A 3.4 kg camera drone lands on four legs, often on gravel and one foot first. Each leg needs an end that grips and softens the touch.

- The leg is a vertical tube, 7 mm outside and 5 mm inside, cut square. Its end stands 3 mm above the ground.
- It must stay on in flight and come off by hand for replacement.
- Load: 34 N downward, and 34 N sideways at the ground.
- It must not sink into grass as the bare tube would.
- Dry outdoor use, with grit.
- 1,600 are needed a year.

Grip, softness and a push fit all point to an elastomer. TPU resists abrasion by grit, and 1,600 a year justify a small mould, split along the axis with a core pin for the socket.

The socket is 6.8 mm across on the 7 mm tube, so it grips without glue, and a small lead-in helps the tube enter. It is 17 mm deep, more than twice the tube's diameter, so that a side load doesn't lever the foot off. The sole is 3 mm thick, as the tube's height asks. Under 34 N the tube's end presses on it with 34/18.8 = 1.8 MPa.

The base spreads to 18 mm across, against 7 mm for the bare tube. Above it the body narrows to 10.5 mm, which leaves a wall of 1.85 mm that can stretch over the tube. Rounded transitions avoid a sharp notch where the neck meets the base.

The part in CadQuery (millimetres):

```python
"""Foot."""

import cadquery as cq

LEG_D = 7
FOOT_D, FOOT_H, FOOT_SOLE = 18, 20, 3

socket = LEG_D / 2 - 0.1
section = [(0, 0), (FOOT_D / 2 - 1, 0), (FOOT_D / 2, 1), (FOOT_D / 2, 4), (5.25, 8), (5.25, FOOT_H - 1.5), (4.4, FOOT_H),
           (socket + 0.3, FOOT_H), (socket, FOOT_H - 0.5), (socket, FOOT_SOLE), (0, FOOT_SOLE)]
foot = cq.Workplane("XZ").polyline(section).close().revolve(360, (0, 0, 0), (0, 1, 0))

for z, radius in [(4, 1), (8, 5), (FOOT_H - 1.5, 2)]:
    foot = foot.edges(cq.selectors.NearestToPointSelector((0, 0, z))).fillet(radius)

result = foot
```
